- Guards the front part of a drone's battery bay at each side against stones, stalks and fingers, and lets the cells' heat out.
- Datum: top of the bay's floor, and y from the aircraft's axis, nose to −y.
- The plate above lies 65 mm over the floor. Both are 2 mm thick, with slots at y −67 and −48 that are 2.3 mm wide and have 8 mm of straight length.
- Round posts at y −75 and −39 touch the panel's inner face and carry the floor.
- The front panel's inner face lies at y −78; another panel starts at y −20.
- Load: a hand's push of 20 N.
- It must go in without screws, held when the floor closes.
- 200 a year.

With the posts carrying the floor, this is only a light guard. I rout it from 2 mm phenolic laminate, which is lighter than aluminium and doesn't conduct beside a battery.

Two tabs, 8 mm wide, stand 2 mm out at top and bottom. They fill the thickness of plate and floor, which trap the panel between them. Round 2.2 mm reliefs at the tabs' roots let the long edges seat fully, since a router can't leave sharp inner corners.

It runs from y −77.7 to −36, so 0.3 mm stays free behind the front panel and its rear edge passes the second post.

Two slanted slots, 21 x 8 mm, let warm air out and leave an 8.4 mm web between them. A 20 N push bends the narrowest part to about 18 MPa, little for this laminate. The panel is flat and has no handed features, so the same piece serves left and right.

The model, in CadQuery:

```python
"""Bay side."""

import cadquery as cq

SHEET = 2
BAY_H = 65
BAY_FRONT = -80
TAB, TAB_PLAY, RELIEF = 8, 0.15, 2.2  # a relief at each tab's root
SIDE_END, SIDE_TABS = -36, (-67, -48)
SLANT_SLOT, SLANT_ANGLE, SIDE_SLOTS = (21, 8), -35, ((-59, 17), (-59, 37))


def panel(start, end, tabs):
    """A bay panel with its tabs above and below, drawn flat: x is the brief's y, and y is the height over the floor."""
    outline = cq.Workplane("XY").moveTo(start, 0)
    # along the bottom to the right, then back along the top
    for d, y, corner in ((1, 0, end), (-1, BAY_H, start)):
        for x in tabs[::d]:
            near, far = x - d * TAB / 2, x + d * TAB / 2
            outline = (
                outline.lineTo(near - d * RELIEF, y)
                .threePointArc((near - d * RELIEF / 2, y + d * RELIEF / 2), (near, y))
                .lineTo(near, y - d * SHEET)
                .lineTo(far, y - d * SHEET)
                .lineTo(far, y)
                .threePointArc((far + d * RELIEF / 2, y + d * RELIEF / 2), (far + d * RELIEF, y))
            )
        outline = outline.lineTo(corner, y)
        if d == 1:
            outline = outline.lineTo(end, BAY_H)
    return outline.close().extrude(SHEET).edges("|Z and (<Y or >Y)").fillet(0.6)


slots = cq.Workplane("XY").pushPoints(SIDE_SLOTS).slot2D(*SLANT_SLOT, SLANT_ANGLE).extrude(SHEET)
side = panel(BAY_FRONT + SHEET + 2 * TAB_PLAY, SIDE_END, SIDE_TABS).cut(slots)

result = side
```
